A gloved hand turns this knob to clamp a centrifuge rotor's lid, with up to 3 N m, and a hexagon key must pass through its middle to a screw head 16 mm across below. Measured down from the face that presses on a 1 mm washer, the lid's 38.3 mm bore runs from 1 to 21 mm and then opens to 44 mm; the aluminium rotor's M36 × 1.5 thread lies from 32.5 to 37 mm, under a 38.5 mm entry that starts at 29.5, and its hole narrows to 26 mm at 39.5. The knob stays in the lid by a snap ring of 2.5 mm wire for a 38 mm shaft, centred 26.25 mm down, with a second 1 mm washer lying loose on the stem above it, and the lid's top surface stands 3 mm above the pressing face. It is opened and shut daily, greased, and autoclaved at 121 °C; 300 a year.

Daily turning in an aluminium thread calls for a hard surface, so the knob is 6061-T6, turned from bar and hard anodised. The stem is 38 mm across and 30 mm long, with a round groove for the wire ring. Below it, a 2.5 mm relief and 5.5 mm of M36 × 1.5 thread with a chamfered start engage all three turns in the rotor.

A 28 mm bore gives the key free passage and leaves 2.85 mm of wall at the relief, the thinnest part of the stem.

The grip is 52 mm across, so 3 N m needs 3,000 / 26 = 115 N at its edge, and a diamond knurl 0.5 mm deep helps a wet glove. A 49 mm collar, 3 mm high, lifts the grip level with the lid's top, where fingers reach it. The top is opened by a cup 45 mm wide and 7 mm deep.

The part in build123d (millimetres):

```python
"""Knob."""

from build123d import *

EDGE_R = 0.5  # on edges that are only broken
THREAD_D, THREAD_PITCH = 36, 1.5  # M36 x 1.5 for the knob, three turns long
RELIEF_W = 2.5
LID_H = 20
DISH_DEPTH = 4
LEDGE_Z = -4
KNOB_D, KNOB_H, KNOB_EDGE_R, COLLAR_D, COLLAR_H = 52, 11.5, 1.5, 49, 3
KNURL_TEETH, KNURL_ANGLE, KNURL_DEPTH = 96, 40, 0.5
CUP_D, CUP_DEPTH, KNOB_BORE_D = 45, 7, 28
STEM_D, STEM_L, SHANK_L, THREAD_LEAD_IN = 38, 30, 38, 1
THREAD_NECK_D = 33.7  # the relief of the knob's thread
WIRE_D = 2.5
WIRE_GROOVE_R = 1.4
WASHER_T = 1
KNOB_RISE = 2 * THREAD_PITCH  # play in the lid, so that the lid lies level before the thread starts; a third turn lifts it off the rim seal
DISH_Z = LID_H - DISH_DEPTH
KNOB_Z = DISH_Z + WASHER_T
THREAD_L = SHANK_L - STEM_L - RELIEF_W
WIRE_Z = LEDGE_Z - KNOB_RISE - WASHER_T - WIRE_D / 2 - KNOB_Z
STEM = [(THREAD_D / 2 - THREAD_LEAD_IN, -SHANK_L), (THREAD_D / 2, THREAD_LEAD_IN - SHANK_L), (THREAD_D / 2, -STEM_L),
        (STEM_D / 2, -STEM_L, EDGE_R), (STEM_D / 2, 0), (COLLAR_D / 2, 0, EDGE_R), (COLLAR_D / 2, COLLAR_H, EDGE_R)]
GRIP = [(KNOB_D / 2, COLLAR_H, EDGE_R), (KNOB_D / 2, KNOB_H, KNOB_EDGE_R)]
CUP = [(CUP_D / 2, KNOB_H, EDGE_R), (CUP_D / 2, KNOB_H - CUP_DEPTH, EDGE_R), (KNOB_BORE_D / 2, KNOB_H - CUP_DEPTH, EDGE_R)]


def half_section(corners):
    """A closed outline in the XZ plane, with its corners rounded."""
    with BuildSketch() as outline:
        Polygon(*[corner[:2] for corner in corners], align=None)
        for r, z, radius in (corner for corner in corners if len(corner) == 3):
            fillet(outline.vertices().sort_by_distance((r, z, 0))[0], radius)
    return Plane.XZ * outline.face()


def groove(inner_d, outer_d, z, width):
    """The half section of a square groove, from z upward."""
    return half_section([(inner_d / 2, z), (outer_d / 2, z), (outer_d / 2, z + width), (inner_d / 2, z + width)])


middle = (COLLAR_H + KNOB_H - KNOB_EDGE_R) / 2
with BuildPart() as vee:  # one groove of the diamond knurl
    with BuildSketch():
        RegularPolygon(2 * KNURL_DEPTH, 4)
    extrude(amount=KNOB_H / 2, both=True)
with BuildPart() as knob:
    revolve(half_section(STEM + GRIP + CUP + [(KNOB_BORE_D / 2, -SHANK_L, EDGE_R)]), Axis.Z)
    revolve(groove(THREAD_NECK_D, STEM_D, THREAD_L - SHANK_L, RELIEF_W), Axis.Z, mode=Mode.SUBTRACT)
    with Locations((0, 0, WIRE_Z)):
        Torus((STEM_D - WIRE_D) / 2 + WIRE_GROOVE_R, WIRE_GROOVE_R, mode=Mode.SUBTRACT)
    for hand in (1, -1):
        with PolarLocations(KNOB_D / 2 + KNURL_DEPTH, KNURL_TEETH, start_angle=hand * 90 / KNURL_TEETH):
            add(Pos(0, 0, middle) * Rot(hand * KNURL_ANGLE, 0, 0) * vee.part, mode=Mode.SUBTRACT)

result = knob.part
```
